- Carries a ring magnet on a motor shaft and closes the magnetic path between its poles.
- Shaft seat: 10.03 mm across. The part must pass on 0.72 N m at peak to it without a key.
- Magnet: bore 20.06 mm, outside 26 mm, 24 mm long, eight poles, field about 1 T at its outside. It is bonded on, with 0.03 mm of glue all round.
- A thin ring is bonded to each end; the ends must be flat and flush with the magnet's.
- 3,000 r/min, warm from the winding.
- Needed: 3,000 a year.

The part has to be magnetic, round and cheap to cut. Free-cutting steel 11SMnPb30 suits all three; it is turned from 21 mm bar and the bore is reamed.

The magnet and the shaft fix the outside at 20 mm and the bore at 10 mm, which leaves a 5 mm wall. With eight poles the wall carries at most 1 T × π × 13/8/5 = 1.0 T, well below saturation, so it needs no more iron. Length is 24 mm, as the magnet's.

The bore is 0.03 mm under the shaft. Peak torque needs a pressure of only 2 × 720/(0.1 × π × 10² × 24) = 1.9 MPa, and this fit gives many times that. The price is that the bore yields slightly when pressed, so the yoke should not be pulled off and used again. The magnet is bonded after pressing, when the yoke has its final size. Chamfers of 0.3 mm lead it onto the shaft.

CAD program (build123d, mm):

```python
"""Rotor yoke."""

from build123d import *

LEAD, SMALL_LEAD = 0.4, 0.3  # lead-ins of seats and shaft ends
SHEET = 1
LAMINATION, LAMINATIONS = 0.5, 52
STACK = LAMINATION * LAMINATIONS  # stacked to this height within 0.25, by a sheet more or less
YOKE_BORE = 10
YOKE = 20
MAGNET_LENGTH = STACK - 2 * SHEET


def contour(start, steps, edge=LEAD, inside=False, plain=()):
    """Points (r, z) of a stepped shaft or bore from start; steps are (diameter, where it ends). Proud corners are chamfered, but for the plain steps."""
    way, points = (-1 if inside else 1), []
    for k, (d, end) in enumerate(steps):
        r, begin = d / 2, steps[k - 1][1] if k else start
        before, after = (way * (d - steps[j][0]) / 2 if 0 <= j < len(steps) else 9 for j in (k - 1, k + 1))
        first, last = (edge if step > 1.5 * edge and k not in plain else 0 for step in (before, after))
        points += [(r - way * first, begin), (r, begin + first)] if first else [(r, begin)]
        points += [(r, end - last), (r - way * last, end)] if last else [(r, end)]
    return points


def half_section(outside, inside=None):
    inside = inside or [(0, outside[0][1]), (0, outside[-1][1])]
    with BuildSketch(Plane.XZ) as section:
        Polygon(*outside, *reversed(inside), align=None)
    return section.sketch


def bushing(outside, inside, length, edge=0.0):
    with BuildPart() as ring:
        revolve(half_section(contour(0, [(outside, length)], edge), contour(0, [(inside, length)], edge, True)), Axis.Z)
    return ring.part


YOKE_SIZES = (YOKE, YOKE_BORE, MAGNET_LENGTH, SMALL_LEAD)

result = bushing(*YOKE_SIZES)
```
